- Job: joins the top of a robot's upright frame to the plate that carries chest, arms and head (11 kg).
- Datum: the frame's upright axis; x sideways, y to the back.
- Below: two steel tubes, 20 mm in x by 40 mm in y, centred at x = ±40.
- Above: a 6 mm plate with 5.5 mm holes at (±42, ±33). It must come off again from above.
- A round bearing housing, 46 mm in diameter, hangs down through the middle.
- While the upper plate is lowered, two motors pass at x = ±51. A third motor stands behind y = 46. To take its belt it slides 4 mm forward, which is done before the plate is lowered.
- Worst load: a visitor pulls an arm, which gives 22 N m here in any direction.
- Indoors; 300 a year.

The passing motors fix the width. At 100 mm the plate is flush with the tubes' outer faces and leaves 1 mm on each side. No weld bead may stand there, so each tube is welded on its other three sides.

It is laser-cut from 5 mm S235, the steel of the tubes. In y it measures 88 mm, 2 mm short of the rear motor when its belt is tight. That blocks the last 2 mm of the motor's slide once the upper plate is on. For a new belt the motor's four screws then come out, and it slides forward 6 mm lower, under the flange; the upper plate can stay. A 48 mm hole clears the bearing housing by 1 mm all round.

The upper plate is screwed down from above into four M5 threads. At y = ±33 they lie 13 mm outside the tubes, so a screw that comes out below meets nothing. A pull to the front gives 22 / (2 × 0.066) = 167 N a screw, and a slanting one about 200 N, little for 5 mm of steel thread. The threads are cut after welding, so heat and spatter don't spoil them.

The model, in build123d:

```python
"""Frame flange. Flush with the tubes' outer faces, which the shoulder motors pass on their way down; each tube is welded on its other three sides."""

from build123d import *

PLATE_T = 5
TUBE_X = 40
TUBE_W = 20
FLANGE_HOLES = (42, 33)


def corners(a, b):
    return [(a, b), (-a, b), (-a, -b), (a, -b)]


def drilled(*patterns):
    """Circles to take out of a plate, from (diameter, spots) pairs."""
    return [Face(Wire.make_circle(d / 2, Plane((x, y, 0)))) for d, spots in patterns for x, y in spots]


def plate(width, length, radius, thickness, *patterns):
    with BuildPart() as flat:
        with BuildSketch():
            RectangleRounded(width, length, radius)
            if patterns:
                add(drilled(*patterns), mode=Mode.SUBTRACT)
        extrude(amount=thickness)
    return flat.part


result = plate(2 * TUBE_X + TUBE_W, 88, 12, PLATE_T, (48, [(0, 0)]), (5, corners(*FLANGE_HOLES)))
```
